- Job: one pole of a floor robot's charging contact, on its underside.
- A sprung dock finger, 10 mm wide, slides on to it from the front and may land 2 mm off to either side. It carries 1 A at 20 V.
- It lies against the flat underside of a plastic pedestal, 23 mm square, whose wall is 1.8 mm thick.
- Two slots go through that wall, each 6.2 x 1.2 mm, with their centres 8.45 mm ahead of and behind the plate's centre.
- A wire is soldered to it inside the pedestal.
- It meets wet floors, dust and several dockings a day.
- The line has hand tools only; 400,000 are needed a year.

At 400,000 a year a progressive die makes this from 0.5 mm brass strip, which conducts and solders well. Nickel plating keeps the face clean on wet floors.

The face is 16 mm wide: the finger's 10, plus 2 mm of error on each side, with 1 mm over. It is 15 mm long with 1.5 mm corners.

The plate holds itself. Two tabs, 6 mm wide, stand up from its front and rear edges and pass through the slots. Once it is in place they are folded inward over the wall. The space between plate and folded tab is the wall's own 1.8 mm, so it can't rattle, and no screw or glue is needed. Each fold lies flat for 2.5 mm inside the pedestal, and the wire is soldered there, away from the water.

The model, in CadQuery:

```python
"""Charging plate."""

import cadquery as cq

THIN = 1.8
PLATE_W = 16
PLATE_T = 0.5
PLATE_CORNER = 1.5
PLATE_TAB, PLATE_NECK, PLATE_FOLD = 6, THIN - 2 * PLATE_T, 2.5

plate = (
    cq.Workplane("XY")
    .box(PLATE_W, PLATE_W - 1, PLATE_T, centered=(True, True, False))
    .edges("|Z")
    .fillet(PLATE_CORNER)
)

r = PLATE_T
over = r + PLATE_T
tab = (  # folded over inside the pedestal
    cq.Workplane("YZ")
    .moveTo(0, 0)
    .lineTo(PLATE_W / 2 - 0.1, 0)
    .tangentArcPoint((over, over))
    .line(0, PLATE_NECK)
    .tangentArcPoint((-over, over))
    .line(-PLATE_FOLD, 0)
    .line(0, -PLATE_T)
    .line(PLATE_FOLD, 0)
    .tangentArcPoint((r, -r))
    .line(0, -PLATE_NECK)
    .tangentArcPoint((-r, -r))
    .lineTo(0, PLATE_T)
    .close()
    .extrude(PLATE_TAB / 2, both=True)
)

result = plate.union(tab).union(tab.mirror("XZ"))
```
